This base carries a motor's optical encoder. Distances run rearward from the motor cover's rear face; angles from +X, +Y up.

- Cover: 32 mm bore. The base must end 5 mm inside it and back up a spring washer (60 N). Four M4 screws at radius 31, at 45° and every 90°; a 3 mm dowel at radius 22.5, 90°.
- A 14 mm coupling turns inside that bore.
- Two bearings, 19 mm outside, glued in at 0.3 to 5.3 and 7.5 to 12.5; between them, at 6.5 to 7.5, their outer rings need a stop. A wave washer (25 N) fills 5.3 to 6.5 and preloads them while the glue sets.
- Code disc: 38 mm across, at 14.5 to 15.5.
- Circuit board: 53 mm, at 18, on three M2.5 screws at radius 23, at 30, 150 and 270°.
- Light emitter: 6 mm square with a 2 mm peg, at radius 16.5, 180°, foot at 7.5.
- About 105 °C; 30,000 a year.

Disc, light and receiver must stay in line, so one casting carries them all. It is A380; seat, spigot and bearing bore are turned in one chucking and so run true to each other.

The spigot is 31.98 mm across and 5 mm long, hollow for the coupling. The bearing bore runs straight through at 19.02 mm. A shoulder between the bearings would need boring from both sides, so a groove takes a snap ring instead.

The plate is 3 mm thick and 54 mm across, with four ears for the screws. Three posts rise to 18 mm for the board. They taper for the die and pass the spinning disc with 1 mm to spare. Ribs tie them to the hub. A wider rib at 180° ends at 7.5 mm, and a 2.05 mm hole in it places the emitter's peg.

The model, in FreeCAD:

```python
"""Encoder base.

Z = 0 is the cover's rear face and +Z points forward, into the cover, so places rearward of it are negative.
Only the constants named Z_ count from the motor's front flange face.
"""

import math
import FreeCAD as App
import Part
from FreeCAD import Vector


def polar(r, *angles):
    return [(r * math.cos(math.radians(a)), r * math.sin(math.radians(a))) for a in angles]


def every(count, first=0):
    return [first + k * 360 / count for k in range(count)]


FRONT_LEN = 22
HOUSING_LEN = 40.5
COVER_LEN = 29.5
SHEET, SHEETS = 0.5, 76  # thickness and number of the steel sheets in the motor's stack, whose length helps to place the cover
STACK = SHEET * SHEETS
GASKET = 0.5
Z_STACK = -FRONT_LEN
Z_HOUSING = Z_STACK - STACK
Z_COVER = Z_HOUSING - HOUSING_LEN - GASKET
Z_BACK = Z_COVER - COVER_LEN
ROOT_R = 0.8
STOCK = 0.5
LEAD = 0.5  # lead-in chamfer of bores and spigots
PITCH = {2.5: 0.45, 3: 0.5, 4: 0.7, 5: 0.8, 6: 1}
CLEAR = {2.5: 2.7, 3: 3.4, 4: 4.5, 5: 5.5}
SLIP = 0.02
RIB = 2.4
POST_THREADS = (7.5, 5.5)
REAR_BEARING, Z_REAR_BEARING, WAVE_GAP = (15, 32, 9, 20.4), -124, 1.5  # 6002, sealed
BASE_D, BASE_T, BASE_EAR_R, BASE_HUB_R, BASE_HUB_LEN, BASE_WELL_R = 54, 3, 4.5, 12.5, 12, 13
BASE_PCR, BASE_ANGLES = 31, every(4, 45)
BASE_SCREWS, DOWEL, DOWEL_D = polar(BASE_PCR, *BASE_ANGLES), polar(22.5, 90), 3
BASE_SPIGOT = Z_REAR_BEARING - WAVE_GAP - Z_BACK
ENCODER_BEARING, BASE_RING_Z, BASE_GROOVE_D = (10, 19, 5, 12.9), -7, 19.6  # 6800; the middle of the snap ring between the two, and its groove
POST_R, POST_LEN, POST_ANGLES, POST_PCR = 3.2, 18, every(3, 30), 23
POSTS = polar(POST_PCR, *POST_ANGLES)
TRACK_R = 16.5
PEDESTAL = 7.5
EMITTER_PEG = 2


def turned(profile, spots=((0, 0),)):
    """Revolves a half section of (radius, z) about Z at each spot."""
    points = [Vector(r, 0, z) for r, z in profile]
    face = Part.Face(Part.makePolygon(points + points[:1]))
    solid = face.revolve(Vector(0, 0, 0), Vector(0, 0, 1), 360)
    return [solid.translated(Vector(x, y, 0)) for x, y in spots]


def boss(spots, r, root, tip, draft):
    """Round bosses or core pins, of radius r at the root, that taper toward the tip."""
    tip_r = r - abs(tip - root) * math.tan(math.radians(draft))
    return turned([(0, root), (r, root), (tip_r, tip), (0, tip)], spots)


def holes(spots, d, mouth, end):
    return boss(spots, d / 2, mouth, end, 0)


def drilled(spots, d, mouth, depth, thread=None, thread_depth=0):
    """Blind holes with a countersunk mouth and a drill's point; depth is negative toward -Z."""
    way, r = depth / abs(depth), (thread or d) / 2
    step = [(r, mouth + way * thread_depth), (d / 2, mouth + way * thread_depth)] if thread else []
    point = [(d / 2, mouth + depth), (0, mouth + depth + way * d / 2 * math.tan(math.radians(20)))]
    return turned([(0, mouth), (r + 0.3, mouth), (r, mouth + way * 0.3), *step, *point], spots)


def tapped(spots, size, mouth, depth, thread_depth):
    return drilled(spots, size - PITCH[size], mouth, depth, size, thread_depth)


def ribs(angles, inner, outer, root, tip, draft, width=RIB):
    """Radial ribs, as wide as width at the root."""
    solids = []
    for a in angles:
        turn = App.Rotation(Vector(0, 0, 1), a)
        wires = []
        for z in (root, tip):
            inset = abs(z - root) * math.tan(math.radians(draft))
            x1, x2, y = inner + inset, outer - inset, width / 2 - inset
            corners = [(x1, -y), (x2, -y), (x2, y), (x1, y), (x1, -y)]
            wires.append(Part.makePolygon([turn.multVec(Vector(u, v, z)) for u, v in corners]))
        solids.append(Part.makeLoft(wires, True, True))
    return solids


def plate_outline(z, inset):
    """The round plate with its four ears, drawn in by inset."""
    fillet = 2
    r, ear_r = BASE_D / 2 - inset, BASE_EAR_R - inset
    # centre of the fillet between ear and rim, for an ear along +X
    y = BASE_EAR_R + fillet
    x = math.sqrt((BASE_D / 2 + fillet) ** 2 - y ** 2)
    lean = math.atan2(y, x)
    rim_x, rim_y = r * math.cos(lean), r * math.sin(lean)
    middle = math.radians(225) + lean / 2
    mid_x = x + (fillet + inset) * math.cos(middle)
    mid_y = y + (fillet + inset) * math.sin(middle)
    half = r * math.sqrt(0.5)

    edges = []
    for a in BASE_ANGLES:
        turn = App.Rotation(Vector(0, 0, 1), a)

        def at(u, v):
            return turn.multVec(Vector(u, v, z))

        edges += [
            Part.Arc(at(rim_x, -rim_y), at(mid_x, -mid_y), at(x, -ear_r)).toShape(),
            Part.LineSegment(at(x, -ear_r), at(BASE_PCR, -ear_r)).toShape(),
            Part.Arc(at(BASE_PCR, -ear_r), at(BASE_PCR + ear_r, 0), at(BASE_PCR, ear_r)).toShape(),
            Part.LineSegment(at(BASE_PCR, ear_r), at(x, ear_r)).toShape(),
            Part.Arc(at(x, ear_r), at(mid_x, mid_y), at(rim_x, rim_y)).toShape(),
            Part.Arc(at(rim_x, rim_y), at(half, half), at(rim_y, rim_x)).toShape(),
        ]
    return Part.Wire(edges)


def encoder_base_casting():
    inset = (BASE_T + STOCK) * math.tan(math.radians(3))
    casting = Part.makeLoft([plate_outline(STOCK, 0), plate_outline(-BASE_T, inset)], True, True)
    casting = casting.fuse(
        boss([(0, 0)], REAR_BEARING[1] / 2 + STOCK + 0.1, STOCK, BASE_SPIGOT + STOCK, 2.5)
        + boss([(0, 0)], BASE_HUB_R + 0.4, -BASE_T, -BASE_HUB_LEN, 2.5)
    ).removeSplitter()
    hub_root = [e for e in casting.Edges if len(e.Vertexes) == 1 and abs(e.CenterOfMass.z + BASE_T) < 0.01]
    casting = casting.makeFillet(ROOT_R, hub_root)
    casting = casting.fuse(
        boss(POSTS, POST_R + 0.3, -BASE_T, -POST_LEN - STOCK, 2.5)
        + ribs(POST_ANGLES, BASE_HUB_R - 1, POST_PCR, -BASE_T, -PEDESTAL, 4.5)
        + ribs([180], BASE_HUB_R - 1, TRACK_R + 4, -BASE_T, -PEDESTAL, 4.5, 7.6)
    ).removeSplitter()
    casting = casting.cut(boss([(0, 0)], BASE_WELL_R + 0.1, BASE_SPIGOT + STOCK, STOCK, 4.5))
    return casting.cut(boss([(0, 0)], ENCODER_BEARING[1] / 2 - 0.2, STOCK, -BASE_HUB_LEN, 2.8))


spigot, bore = REAR_BEARING[1] / 2 - 0.01, (ENCODER_BEARING[1] + SLIP) / 2
base = encoder_base_casting()
base = base.cut(turned([
    (0, BASE_SPIGOT + 1), (40, BASE_SPIGOT + 1), (40, 0), (spigot, 0), (spigot, BASE_SPIGOT - LEAD), (spigot - LEAD, BASE_SPIGOT), (bore + LEAD, BASE_SPIGOT),
    (bore + LEAD, STOCK), (bore, 0), (bore, BASE_RING_Z + 0.55), (BASE_GROOVE_D / 2, BASE_RING_Z + 0.55), (BASE_GROOVE_D / 2, BASE_RING_Z - 0.55), (bore, BASE_RING_Z - 0.55),
    (bore, 0.3 - BASE_HUB_LEN), (bore + 0.3, -BASE_HUB_LEN), (0, -BASE_HUB_LEN)]))
base = base.cut(Part.makeBox(80, 80, STOCK + 1, Vector(-40, -40, -POST_LEN - STOCK - 1)))
base = base.cut(holes(BASE_SCREWS, CLEAR[4], 0, -BASE_T))
base = base.cut(holes(DOWEL, DOWEL_D + 0.1, 0, -BASE_T))
base = base.cut(drilled([(-TRACK_R, 0)], EMITTER_PEG + 0.05, -PEDESTAL, 2.5))  # locates the emitter
base = base.cut(tapped(POSTS, 2.5, -POST_LEN, *POST_THREADS))

result = base
Part.show(result)
```
